Our underwater vehicle's lithium pack weighs 1.2 kg and must not rattle in its dry, round housing. Design the container that holds it.

The pack is 85 mm long. Its section is a hexagon with corners at (±48.75, 0) and (±29.25, ±33.8) mm from the pack's axis, grown by 11 mm all round. Its leads come out at one end. There a flat plate, 4 mm thick, closes your container and carries it; it has four 3.4 mm holes at ±12 and ±51 mm from the axis, the 51 measured across the hexagon's flats.

The housing's bore is 133.4 mm, and the whole lot slides in and out along it. Behind the pack's closed end 5 mm is free. When the vehicle is hauled up by its tether the pack pulls with 2 g in any direction. We build ten a year.

The pack's odd section suggests a printed cup that follows it. PETG, printed solid with the mouth up, needs no supports and doesn't conduct.

The cavity has 0.5 mm of play all round and is 86 mm deep, 1 mm more than the pack is long. Were it just as long as the pack, nothing would take up the spread of pack and print lengthwise. The extra 1 mm is for four 15 mm squares of soft 2 mm closed-cell foam on the floor, which the closing plate squeezes to 1 mm through the pack. The play alone would let the pack shift by up to 1 mm from side to side. Sideways, a band of cloth tape round each end of the pack, built up to 0.5 mm, fills the play. Walls and floor are 2 mm; floor and foam together use 3 mm of the 5 mm behind the pack. Outside, the cup is 124.5 mm across its corners, which leaves 4.4 mm to the bore on each side.

Four posts of 9 mm diameter stand against the flat sides, under the plate's holes, with 2.3 mm pilots 11 mm deep for tapping screws. They run the full height, so they print without overhangs. Their outer edges lie 57 mm from the axis, inside the bore's 66.7.

At 2 g the pack pulls with 1.2·9.81·2 = 24 N, or 6 N per screw when it pulls straight. The foam must press harder than that, or the pack lifts off the plate. Squeezed to half, soft closed-cell foam gives about 0.05 N/mm², so 4·15·15·0.05 = 45 N. With the foam in, each screw therefore carries about 11 N, which is still little for a tapping screw in solid PETG.

The part in CadQuery (millimetres):

```python
"""Battery cup."""

from math import sqrt
import cadquery as cq

PILOT = 2.3
CELL_PITCH, PACK_EDGE, PACK_L = 19.5, 11, 85  # 18650 cells in holders, in rows of 4, 5, 6, 5 and 4 under their protection board
CUP_PLAY, CUP_WALL, CUP_POSTS = 0.5, 2, (24, 102)  # cloth tape round the pack's ends fills the play
CUP_FOAM = 1  # four 15 mm squares of 2 mm foam on the floor, squeezed to this


def pack_plan(play=0, z=0):
    wide, narrow, high = 2.5 * CELL_PITCH, 1.5 * CELL_PITCH, sqrt(3) * CELL_PITCH
    return (
        cq.Workplane("XY", origin=(0, 0, z))
        .polyline([(wide, 0), (narrow, high), (-narrow, high), (-wide, 0), (-narrow, -high), (narrow, -high)])
        .close()
        .offset2D(PACK_EDGE + play, "arc")
    )


height = CUP_WALL + CUP_FOAM + PACK_L
posts = cq.Workplane("XY").rarray(*CUP_POSTS, 2, 2).circle(4.5).extrude(height)
cup = (
    pack_plan(CUP_PLAY + CUP_WALL)
    .extrude(height)
    .union(posts)
    .cut(pack_plan(CUP_PLAY, CUP_WALL).extrude(PACK_L + CUP_FOAM))
    .faces(">Z")
    .workplane(origin=(0, 0, height))
    .rarray(*CUP_POSTS, 2, 2)
    .hole(PILOT, 11)
)

result = cup
```
